- Swings out from the side of a tile cutter to hold up the overhang of a large tile, and folds back along the side for carrying.
- Datum: its upright turning axis at floor level, 4 mm out from the base's side wall.
- A spring strap on the wall grips a round stem of 8 mm, from 5 to 19 mm above the floor. The wall's lower rim is also 5 mm up. The stem must not sink or pull out upwards.
- The tile rests 35 mm above the floor. Swung out square, the arm should reach at least 370 mm.
- Folded, it must not pass the end of the base, 447 mm from the axis.
- The outer end stands on the floor in a rubber tip, 16.5 mm high and 15.5 mm across, with a 3 mm floor inside.
- Load from the tile: 45 N at mid-reach, or 120 N near the tip.
- Wet sites. 40,000 a year.

One piece of 8 mm steel rod does the whole job, with both ends bent down. Its top runs 35 mm above the floor, level with the tile's bed. Under 45 N at the middle of its 412 mm reach it bears 45 x 412 / 4 / 50.3 = 92 MPa, which is modest for steel rod; 120 N near the tip bends it less. Folded, it ends about 27 mm inside the base's length.

The stem's lower end is upset to a head 11 mm across and 4.8 mm high. The head stands on the floor, so the stem can't sink. It also reaches under the strap and the wall's rim with 0.2 mm of clearance, so it can't pull out, and no pin or nut is needed.

The bends have a centreline radius of 12 mm, one and a half rod diameters. That leaves the stem straight up to 19 mm, just enough for the strap, and the outer end straight for the tip. Cold-heading steel C10C takes the upsetting and the bends. Plating comes last, against rust.

The part in CadQuery (millimetres):

```python
"""Support arm. It turns about z, and reaches along +x."""

import cadquery as cq

DECK = 32
RIM_Z = 5
PAD_T = 3
BED = DECK + PAD_T  # the tile's underside, above the floor
ROD_D = 8
ARM_L = 412
ARM_BEND_R = 12
ROD_HEAD_D = 11
ARM_Z = BED - ROD_D / 2
HEAD_Z = RIM_Z - 0.2
TIP_FLOOR = 3

path = (
    cq.Workplane("XZ")
    .moveTo(0, HEAD_Z)
    .lineTo(0, ARM_Z - ARM_BEND_R)
    .tangentArcPoint((ARM_BEND_R, ARM_Z), relative=False)
    .lineTo(ARM_L - ARM_BEND_R, ARM_Z)
    .tangentArcPoint((ARM_L, ARM_Z - ARM_BEND_R), relative=False)
    .lineTo(ARM_L, TIP_FLOOR)
)

head = cq.Workplane("XY").circle(ROD_HEAD_D / 2).extrude(HEAD_Z)

arm = (
    cq.Workplane("XY", origin=(0, 0, HEAD_Z))
    .circle(ROD_D / 2)
    .sweep(path)
    .union(head)
)

result = arm
```
